- Job: back two exposed rubber rings that close the gaps between an air motor's sleeve and its gear barrel.
- The motor body has a shoulder at z = 0 and an M95 × 1.5 thread, complete from z = 3 to 8.2 mm.
- Behind: the sleeve ends at z = −3.2. A 4 mm cord ring, 102 mm inside, lies between.
- In front: the barrel, 100 mm across, ends at z = 11.8. A 4 mm cord ring, 93 mm inside, lies before it and needs about 20% squeeze.
- If the exhaust is blocked at 7 bar, the sleeve pushes forward with 930 N.
- Stay within the sleeve's 115 mm diameter. Water splashes this area.
- Yearly need: 300.

Both rubber rings need a flat wall as wide as themselves. The rear one is 102 + 8 = 110 mm across and the front one 101 mm, so the ring tapers from 110 to 101 mm. A 3.5 mm cylindrical land comes first, then the bevel.

Its height is 8.6 mm. That leaves 11.8 − 8.6 = 3.2 mm for the front cord, which squeezes 4 mm by 20%.

It is turned and threaded from 6061-T6 tube, which suits the splashing and the light load. The M95 thread runs right through, and the flat rear face stops on the body's shoulder, so the squeeze does not depend on tightening. Even with only 5.2 mm of full thread engaged, 930 N gives little more than 1 MPa of shear.

CAD program (build123d, mm):

```python
"""Middle ring."""

from math import atan2, tan
from build123d import *

RING_D, RING_TOP_D, RING_H, RING_LAND = 110, 101, 8.6, 3.5
EDGE = 0.3
JOINT_THREAD = 95


def contour(*corners):
    """A turned contour through corners (diameter, z), (diameter, z, "C", chamfer) or (diameter, z, "R", fillet).
    It gives points (radius, z, arc); arc is the radius that leads there, positive anticlockwise, 0 for a line."""
    spots, points = [Vector(c[0] / 2, c[1]) for c in corners], []
    for k, (corner, spot) in enumerate(zip(corners, spots)):
        if len(corner) == 2:
            points.append((spot.X, spot.Y, 0))
            continue
        come, go = (spot - spots[k - 1]).normalized(), (spots[(k + 1) % len(spots)] - spot).normalized()
        turn, size = atan2(come.cross(go).Z, come.dot(go)), corner[3]
        back, arc = (size, 0) if corner[2] == "C" else (size * tan(abs(turn) / 2), size * turn / abs(turn))
        start, end = spot - come * back, spot + go * back
        points += [(start.X, start.Y, 0), (end.X, end.Y, arc)]
    return points


BROKEN = ("C", EDGE)
RING_SECTION = contour((JOINT_THREAD, 0), (RING_D, 0, *BROKEN), (RING_D, RING_LAND), (RING_TOP_D, RING_H), (JOINT_THREAD, RING_H))


def half_section(points):
    with BuildSketch(Plane.XZ, mode=Mode.PRIVATE) as sketch:
        with BuildLine():
            for (r0, z0, _), (r1, z1, arc) in zip(points, points[1:] + points[:1]):
                if arc:
                    RadiusArc((r0, z0), (r1, z1), -arc)
                else:
                    Line((r0, z0), (r1, z1))
        make_face()
    return sketch.sketch


with BuildPart() as ring:
    revolve(half_section(RING_SECTION))

result = ring.part
```
